Staff reach the water cans and milk fridge of a kiosk through the front of its rounded bowl, so 100 removable covers are needed a year. With the bowl's lengthwise axis at rim height and mid-length as datum, the outside radius is 820 mm and rib edges stand at 815 mm radius, at −189, 371 and 785 mm along; the fixed skin or next cover begins at −190.5 and 785.2 mm, and ledges 750 mm below the axis, near those three ribs, can carry the lower edge. Cans and fridge need a clear way from −71 to 768 mm. Two bought quarter-turn locks, 19 mm barrels with flats 16 mm apart, catch in the end ribs 16° below the rim, their axes 33 mm inboard of the rib centres. Sun warms the cover 30 K above assembly temperature, and one person lifts it off.

It curves one way only, so I cut it from 5 mm ASA sheet on a router, lock holes included, and bend it hot to 820 mm outside radius. A laser would melt the edges and drive hydrogen cyanide out of the ASA. It runs from the rim to 66° below, where its outer corner reaches the ledges. They carry its weight of about 5 kg, and the locks only hold it in.

Hinges would fight the curve and the growth, so the panel lifts away whole. It is 969.5 mm long, from −187.5 to 782 mm, which uncovers both cans and fridge. A 30 K rise lengthens it by 970 × 0.00009 × 30 = 2.6 mm, and the gaps of 3.0 and 3.2 mm at its ends take that.

The lock holes are 19.3 mm round with flats 16.3 mm apart, so the barrel can't turn with the key. Their centres come about 30 mm from the panel's ends, which leaves some 20 mm of sheet beside each hole.

The model, in FreeCAD:

```python
"""Service panel. Drawn rim down"""

import FreeCAD as App
import Part
from FreeCAD import Vector
from math import asin, cos, degrees, radians, sin, sqrt

CAPSULE_R = 820
STRAIGHT = 785  # half of the cylindrical part
SHELL = 5
FLOOR_Z = 100
COUNTER_Z = 850
TUBE = 40
RAIL_U = 260
RIB_T = 18
RIB_OFFSET = (TUBE + RIB_T) / 2
ARM_AT = (RAIL_U, -100)
PEDESTAL = 160
MID_BEAM = 400
PEDESTAL_BEAMS = [ARM_AT[1] + s * (PEDESTAL - TUBE) / 2 for s in (-1, 1)]
PANEL_BEAMS = (PEDESTAL_BEAMS[0], MID_BEAM)
FRONT_RIBS = (-STRAIGHT, PANEL_BEAMS[0] - RIB_OFFSET, STRAIGHT)
PANEL_GAP = 3
PANEL_ANGLE = degrees(asin((COUNTER_Z - FLOOR_Z) / CAPSULE_R))
PANELS = {  # from and to, its two ribs, and its locks in degrees under the rim
    "Service panel": ((FRONT_RIBS[1] + PANEL_GAP / 2, STRAIGHT - PANEL_GAP), FRONT_RIBS[1:], 16),
}
LOCK_D = 19
LOCK_FLATS = 16
LOCK_OFFSET = 33


def polar(r, angle):
    return Vector(r * cos(radians(angle)), 0, r * sin(radians(angle)))


def side_section(angle):
    inner = CAPSULE_R - SHELL
    a, b, c = [polar(CAPSULE_R, t) for t in (0, angle / 2, angle)]
    d, e, f = [polar(inner, t) for t in (angle, angle / 2, 0)]
    edges = [
        Part.Arc(a, b, c).toShape(),
        Part.LineSegment(c, d).toShape(),
        Part.Arc(d, e, f).toShape(),
        Part.LineSegment(f, a).toShape(),
    ]
    return Part.Face(Part.Wire(edges))


def on_side(angle, y, r=CAPSULE_R):
    turn = App.Placement(Vector(0, 0, 0), App.Rotation(Vector(0, 1, 0), 90 - angle))
    return turn * App.Placement(Vector(0, y, r), App.Rotation())


def panel_locks(name):
    """Each lock's x points at its rib."""
    _, ribs, angle = PANELS[name]
    return [
        on_side(angle, -y - s * LOCK_OFFSET)
        * App.Placement(Vector(0, 0, 0), App.Rotation(Vector(0, 0, 1), 90 * s))
        for y, s in zip(ribs, (1, -1))
    ]


def lock_section(play=0):
    r = (LOCK_D + play) / 2
    y = (LOCK_FLATS + play) / 2
    x = sqrt(r**2 - y**2)
    edges = [
        Part.Arc(Vector(x, -y, 0), Vector(r, 0, 0), Vector(x, y, 0)).toShape(),
        Part.LineSegment(Vector(x, y, 0), Vector(-x, y, 0)).toShape(),
        Part.Arc(Vector(-x, y, 0), Vector(-r, 0, 0), Vector(-x, -y, 0)).toShape(),
        Part.LineSegment(Vector(-x, -y, 0), Vector(x, -y, 0)).toShape(),
    ]
    return Part.Face(Part.Wire(edges))


name = "Service panel"

start, end = PANELS[name][0]
section = side_section(PANEL_ANGLE).translated(Vector(0, -end, 0))
shell = section.extrude(Vector(0, end - start, 0))
for lock in panel_locks(name):
    hole = lock_section(0.3).translated(Vector(0, 0, -2 * SHELL)).extrude(Vector(0, 0, 4 * SHELL))
    shell = shell.cut(hole.transformed(lock.toMatrix()))

result = shell
Part.show(result)
```
